This plate closes the top of a cleaning robot's chassis and carries about 9 kg of electronics, blower and filter above the dust. Measure from the centre line, the wheel axle (rearward positive) and the chassis top. Two wall flanges, 306 to 338 mm out, run from −275 to 445, with M4 threads 328 mm out at −255, 0, 195 and 400. A 340 × 160 mm battery centred at −191.5 lifts out upward with its 399 mm wide strap. A 420 × 160 mm filter centred at 332 comes out downward. Four handle legs, 4 × 20 mm, pass 304 mm out at 235 and 400. A control tray over the battery needs four M6 threads, 440 × 104 mm apart and centred at −152; the filter's hood needs four, 488 × 140 mm apart and centred at 332; two knobs that hold the filter from below need one each, 241 mm out at 332. Five electronic units, two circuit boards and a cover have 28 M3 fixings. An M18 safety switch, 45 mm to the robot's left at 178, looks down at the dirt bin. The dirt bin's latch needs an M6 thread on the centre line, 24 mm up, just inside a rear skin that leans forward 2.6° and whose inner face is there at about 474. Make 300 a year.

One 3 mm S235 sheet, 676 × 720 mm, spans both flanges and is held by eight M4 screws. Laser cutting suits it, as nearly all of its work is holes and windows.

The battery's bay is open to the front edge, 416 mm wide, so the strap has 8.5 mm a side. The filter's window is 2 mm larger than the filter all round. Each handle leg gets a 10 × 30 mm slot, which leaves room to lower the legs in from above.

The latch's thread needs a wall, so an 80 mm wide tongue is bent up 75 mm at the tail, at the skin's own lean and 0.5 mm from it. M6 threads would be too short in 3 mm, so eleven clinch nuts carry them. The 28 small M3 threads are tapped straight into the sheet, six turns each. Four 20 mm holes take grommets for the leads, and one of 18.5 mm takes the safety switch. Zinc plating covers the sheet without filling the small threads.

CAD program (FreeCAD, mm):

```python
"""Upper deck."""

import math
import FreeCAD as App
import Part
from FreeCAD import Vector

SIDES = (-1, 1)
LEAN = 2.6
TAIL_Y = 489
CEILING_Z = 290
SHELL_WALL = 4
SONAR_THREAD = 18
STAY_T = 4
STAY_LEG_Y = (235, 400)
STAY_WAY = (10, 30, 2)
HOPPER_SWITCH_AT = (45, 178)
WALL_X = 306
WALL_Y = (-275, 445)
WALL_FLANGE_X = 338
DECK_Z, DECK_T, DECK_BOLT_X, DECK_BOLT_Y = 500, 3, 328, (-255, 0, 195, 400)
GROMMETS_AT = ((-244, -150), (244, -150), (60, -50), (-271, 50))
LATCH_Z = 524
TONGUE_W, TONGUE_H, TONGUE_GAP = 80, 75, 0.5
FILTER = (420, 160, 40)
FILTER_Y = 332
FILTER_R = 20
FLANGE_HOLES, FILTER_KNOB_X, FILTER_PLAY = (488, 140), 241, 2
TRAY_Y = -152
TRAY_HOLES = (440, 104)
TRAY_UNITS = ("Computer", "Wheel drive")
BATTERY_BAY = (208, -94)
UNITS = {  # x, y, length, width, height, sockets
    "Computer": (-95, -150, 200, 120, 55, 12),
    "Wheel drive": (118, -150, 150, 100, 36, 5),
    "Converter": (215, 150, 160, 90, 40, 2),
    "Logic converter": (52, 125, 80, 50, 30, 3),
    "Contactor": (20, 60, 60, 46, 60, 3),
    "Second contactor": (20, 0, 60, 46, 60, 3),
    "Safety relay": (-130, 140, 170, 70, 24, 10)}
MOTION_PCB_AT = (-160, 20)
MOTION_PCB_HOLES = (79, 98)
POWER_PCB_AT = (200, 10)
POWER_PCB_HOLES = (69, 88)
COVER_SCREW_X = 97
RUBBER_GROMMET_HOLE = 20  # hole in the panel
CLEAR = {3: 3.4, 4: 4.5, 5: 5.5, 6: 6.6, 8: 9}  # ISO 273 medium
CLINCH_NUT = {4: (7.9, 2, 5.4), 6: (11, 4, 8.7)}


def tan(degrees):
    return math.tan(math.radians(degrees))


def within(frames, places):
    return [frame + at for frame in frames for at in places]


def corners(width, height):
    return [Vector(x * width / 2, y * height / 2, 0) for x in SIDES for y in SIDES]


def pair(width):
    return [Vector(x * width / 2, 0, 0) for x in SIDES]


def upright_edges(block):
    middle = block.BoundBox.Center.z
    return [e for e in block.Edges if abs(e.CenterOfMass.z - middle) < 1e-4]


def bore(diameter, places):
    """A cutter through the deck plate at each place."""
    return [Part.makeCylinder(diameter / 2, 3 * DECK_T, at - Vector(0, 0, DECK_T)) for at in places]


def pocket(size, places):
    """A cutter of size (width, height, corner radius) through the deck plate at each place."""
    width, height, radius = size
    block = Part.makeBox(width, height, 3 * DECK_T, Vector(-width / 2, -height / 2, -DECK_T))
    block = block.makeFillet(radius, upright_edges(block))
    return [block.translated(at) for at in places]


def grown(size, by):
    return size[0] + 2 * by, size[1] + 2 * by, size[2] + by


def lean(z):
    """How far the upper body stands outside its plan at height z."""
    return (CEILING_Z - z) * tan(LEAN)


def unit_feet(name):
    length, width = UNITS[name][2:4]
    return corners(length + 14, width - 24) if width > 50 else pair(length + 14)


def pcb_holes(pitches):
    return [Vector(k * pitches[0], side * pitches[1] / 2, 0) for k in (-1, 0, 1) for side in SIDES]


DECK_BOLTS = [Vector(side * DECK_BOLT_X, y, 0) for side in SIDES for y in DECK_BOLT_Y]
DECK_FEET = [Vector(*unit[:2], 0) + foot for name, unit in UNITS.items() if name not in TRAY_UNITS for foot in unit_feet(name)]
TRAY_SCREWS = within([Vector(0, TRAY_Y, 0)], corners(*TRAY_HOLES))
COVER_SCREWS = within([Vector(*POWER_PCB_AT, 0)], pair(2 * COVER_SCREW_X))
FLANGE_SCREWS = within([Vector(0, FILTER_Y, 0)], corners(*FLANGE_HOLES))
FILTER_KNOBS = within([Vector(0, FILTER_Y, 0)], pair(2 * FILTER_KNOB_X))
PCB_POSTS = (within([Vector(*MOTION_PCB_AT, 0)], pcb_holes(MOTION_PCB_HOLES))
             + within([Vector(*POWER_PCB_AT, 0)], pcb_holes(POWER_PCB_HOLES)))

plate = Part.makeBox(2 * WALL_FLANGE_X, WALL_Y[1] - WALL_Y[0], DECK_T, Vector(-WALL_FLANGE_X, WALL_Y[0], 0))
for end, radius in ((0, 8), (1, 40)):
    plate = plate.makeFillet(radius, [e for e in upright_edges(plate) if abs(e.CenterOfMass.y - WALL_Y[end]) < 1e-4])

# carries the hopper's latch
tongue = [Vector(-TONGUE_W / 2, TAIL_Y + lean(DECK_Z + rise) - SHELL_WALL - TONGUE_GAP, rise) for rise in (0, TONGUE_H)]
inside, outside = DECK_T, 2 * DECK_T  # bend radii
bend = tongue[0] + Vector(0, -outside * tan((90 + LEAN) / 2), outside)


def on_bend(radius, degrees):
    angle = math.radians(degrees)
    return bend + Vector(0, radius * math.cos(angle), radius * math.sin(angle))


outward = Vector(0, math.cos(math.radians(LEAN)), math.sin(math.radians(LEAN)))
root = Vector(-TONGUE_W / 2, WALL_Y[1], 0)
root_top = root + Vector(0, 0, DECK_T)
tip = tongue[1]
tip_back = tip - outward * DECK_T
outer = [on_bend(outside, angle) for angle in (-90, (LEAN - 90) / 2, LEAN)]
inner = [on_bend(inside, angle) for angle in (LEAN, (LEAN - 90) / 2, -90)]
section = Part.Wire([
    Part.LineSegment(root, outer[0]).toShape(),
    Part.Arc(*outer).toShape(),
    Part.LineSegment(outer[2], tip).toShape(),
    Part.LineSegment(tip, tip_back).toShape(),
    Part.LineSegment(tip_back, inner[0]).toShape(),
    Part.Arc(*inner).toShape(),
    Part.LineSegment(inner[2], root_top).toShape(),
    Part.LineSegment(root_top, root).toShape()])
deck = plate.fuse(Part.Face(section).extrude(Vector(TONGUE_W, 0, 0))).removeSplitter()

cutters = pocket((2 * BATTERY_BAY[0], 2 * (BATTERY_BAY[1] - WALL_Y[0]), 4), [Vector(0, WALL_Y[0], 0)])
cutters += pocket(grown((*FILTER[:2], FILTER_R), FILTER_PLAY), [Vector(0, FILTER_Y, 0)])  # the filter comes out downward
cutters += pocket(STAY_WAY, [Vector(side * (WALL_X - STAY_T / 2), y, 0) for side in SIDES for y in STAY_LEG_Y])
cutters += bore(CLEAR[4], DECK_BOLTS)
cutters += bore(RUBBER_GROMMET_HOLE, [Vector(*spot, 0) for spot in GROMMETS_AT])
cutters += bore(SONAR_THREAD + 0.5, [Vector(*HOPPER_SWITCH_AT, 0)])
cutters += bore(CLINCH_NUT[6][2], TRAY_SCREWS + FLANGE_SCREWS + FILTER_KNOBS)
cutters += bore(3, DECK_FEET + PCB_POSTS + COVER_SCREWS)

# the latch's nut, square to the tongue
latch_nut = Vector(0, TAIL_Y + lean(LATCH_Z), LATCH_Z - DECK_Z) - outward * (SHELL_WALL + TONGUE_GAP + DECK_T)
cutters.append(Part.makeCylinder(CLINCH_NUT[6][2] / 2, 3 * DECK_T, latch_nut + outward * (2 * DECK_T), outward * -1))

result = deck.cut(cutters).removeSplitter()
Part.show(result)
```
